- This slide carries two contact bridges back to back in a hand changeover switch. Up closes supply I, down closes supply II.
- Datum: midpoint between the bridges at off, on the centre line. Up is toward the lever.
- Each bridge is 26 x 7 x 1.5 mm with a 2 mm hump. A lug 4 mm wide stands 1.2 mm out from one edge. The hump crowns rest at +5.75 and -5.75 mm.
- A spring between the bridges gives 10 N at off and 17 N closed.
- Stroke: 4.6 mm up, 4.2 mm down. The lever has its own stops.
- A 1.8 mm wire link hooks in 21.7 mm up, 1 mm aside, and leans up to 28°.
- Room: 13.6 mm between side guides, 13.8 mm from floor to cover, end wall 11.1 mm below datum. A floor rib 1.2 mm wide and 1.5 mm high runs underneath.
- Indoors, 230 V, arcs close by; 3,000 changeovers.
- 100,000 a year.

Both bridges ride in one rigid frame, so one supply must open before the other closes.

- **Material:** injection-moulded PBT-GF30 V0. It takes up little water, so a 13.2 mm width keeps its 0.2 mm of play a side. The V0 grade suits the arcs.
- **Windows:** 9.6 x 7.4 mm in each side wall, with a notch for the lug. The bridges go in endways. Two side cores form the windows.
- **Seats:** the chamber's end walls stand 11.5 mm apart and hold the humps. The lower wall is about 1.05 mm thick. Taken as a 9.5 mm wide beam over 10.8 mm, it sees 17 x 10.8 / 4 / 1.75 = 26 MPa.
- **Length:** the leaning link pushes sideways with 17 N x tan 28° = 9 N. About 25 mm of straight flank keeps the carrier from cocking.
- **Eye:** a bore of about 2 mm lets the 1.8 mm wire turn.
- **Underside:** a 1.8 mm slot clears the floor rib.

The part in CadQuery (millimetres):

```python
"""Carrier.

y runs up, toward the lever; z runs from the floor, whose face is at z = 1, to the cover.
The datum, midway between the bridges at off, is at x = 0, y = 12.5, z = 10.
"""

from math import cos, radians, sin, sqrt
import cadquery as cq

DRAFT, PLAY = 0.5, 0.2
FLOOR = 1
WALL = 1.4
RIB = 1.2
BEYOND = 70
PIVOT = (0, 55)
CRANK, CRANK_AT, EYE_X, EYE_D = 7.5, -35, -1, 4.6
LINK = 18
LINK_D = 1.8
PIN = (CRANK * cos(radians(CRANK_AT)), PIVOT[1] + CRANK * sin(radians(CRANK_AT)))
EYE = (EYE_X, PIN[1] - sqrt(LINK**2 - (PIN[0] - EYE_X) ** 2))
CONTACT_Z = 10
GAP = 3
TIP_H = 0.5
COPPER = 1.5
LOW_ARM = 4
LOW_FACE = LOW_ARM + COPPER / 2
BRIDGE_T = 1.5
BRIDGE_W = 7
BRIDGES_APART = 6
HUMP_H = 2
LUG_W = 4
LUG_H = 1.2
LUG_WAY = 5.2
BRIDGES_Y = LOW_FACE + 2 * TIP_H + GAP + (BRIDGE_T + BRIDGES_APART) / 2
SEAT = (BRIDGES_APART + BRIDGE_T) / 2 + HUMP_H
CARRIER_HALF, CARRIER_TOP, CARRIER_END, CARRIER_Z, WEB_Z, WINDOW = 6.6, 31, 1.1, 14.6, 5.1, 9.6


def rib(x0, x1, y0, y1, end, start):
    """A drafted block that stands on, or hangs from, the height start."""
    return (
        cq.Workplane("XY", origin=((x0 + x1) / 2, (y0 + y1) / 2, start))
        .rect(abs(x1 - x0), abs(y1 - y0))
        .extrude(end - start, taper=DRAFT)
    )


def boss(at, d, end, start):
    return cq.Workplane("XY", origin=(*at, start)).circle(d / 2).extrude(end - start, taper=DRAFT)


def mirrored(points):
    return [(-x, y) for x, y in points[::-1]]


def carrier_windows(side):
    """The openings of one side wall: the bridges' window and a small one by the head."""
    windows = (
        cq.Sketch()
        .push([(BRIDGES_Y, CONTACT_Z)])
        .rect(WINDOW, BRIDGE_W + 2 * PLAY)
        .reset()
        .push([(BRIDGES_Y, (CONTACT_Z + WEB_Z) / 2)])
        .rect(LUG_WAY, CONTACT_Z - WEB_Z)  # lets the lugs in
        .reset()
        .push([(CARRIER_TOP - 3.7, WEB_Z + 6.3 / 2)])
        .rect(3, 6.3)
        .reset()
        .clean()
    )
    return (
        cq.Workplane("YZ", origin=(side * (CARRIER_HALF - RIB - 0.1), 0, 0))
        .placeSketch(windows)
        .extrude(side * BEYOND)
    )


inner, low, high, base = CARRIER_HALF - RIB, BRIDGES_Y - SEAT, BRIDGES_Y + SEAT, FLOOR + PLAY


def outline(end):
    """The body, its head and the eye, drafted from the web to the height end."""
    side = [(5, CARRIER_TOP - 1.6), (3.5, CARRIER_TOP + 0.8)]  # the head's flank starts inside the body
    head = (
        cq.Workplane("XY", origin=(0, 0, WEB_Z))
        .polyline(side + mirrored(side))
        .close()
        .extrude(end - WEB_Z, taper=DRAFT)
    )
    eye = (
        cq.Workplane("XY", origin=(EYE[0], EYE[1] - 1.5, WEB_Z))
        .slot2D(3 + EYE_D, EYE_D, 90)
        .extrude(end - WEB_Z, taper=DRAFT)
    )
    body = rib(-CARRIER_HALF, CARRIER_HALF, low - CARRIER_END, CARRIER_TOP, end, WEB_Z)
    return body.union(head).union(eye)


carrier = (
    outline(CARRIER_Z)
    .union(outline(base))
    .cut(rib(-inner, inner, low - 0.05, high + 0.05, WEB_Z, CARRIER_Z))  # spring chamber; its ends seat the bridges
    .cut(rib(-inner, inner, high + RIB, CARRIER_TOP - RIB, WEB_Z, CARRIER_Z))  # upper pocket
    .cut(rib(-3, 3, CARRIER_TOP - 3, CARRIER_TOP - 0.4, WEB_Z, CARRIER_Z))
    .cut(rib(-inner, inner, low, CARRIER_TOP - RIB, WEB_Z - RIB, base))  # underside
)
for half, y in ((0.9, 0), (4, CARRIER_TOP)):
    carrier = carrier.cut(rib(-half, half, y, BEYOND, 2.8, base))  # clears the floor's rib

for y, z in ((23.5, 11), (27.5, 8)):
    carrier = carrier.union(rib(-0.5, 0.5, high + 1, y, z, WEB_Z))
for s in (-1, 1):
    carrier = carrier.union(boss((s * 3.2, high + 1.3), 2, CARRIER_Z, WEB_Z))

lug_guides = [
    (LUG_W / 2 + PLAY, LUG_W / 2 + WALL, BRIDGES_Y + s * LUG_WAY / 2, BRIDGES_Y + s * (SEAT + PLAY), WEB_Z + LUG_H)
    for s in (-1, 1)
]
for x0, x1, *rest in lug_guides:
    for s in (-1, 1):
        carrier = carrier.union(rib(s * x0, s * x1, *rest, WEB_Z))

for s in (-1, 1):
    carrier = carrier.cut(carrier_windows(s))
carrier = carrier.cut(boss(EYE, LINK_D + 0.3, base, CARRIER_Z)).cut(boss(EYE, 3, CARRIER_Z - 0.5, CARRIER_Z))

result = carrier
```
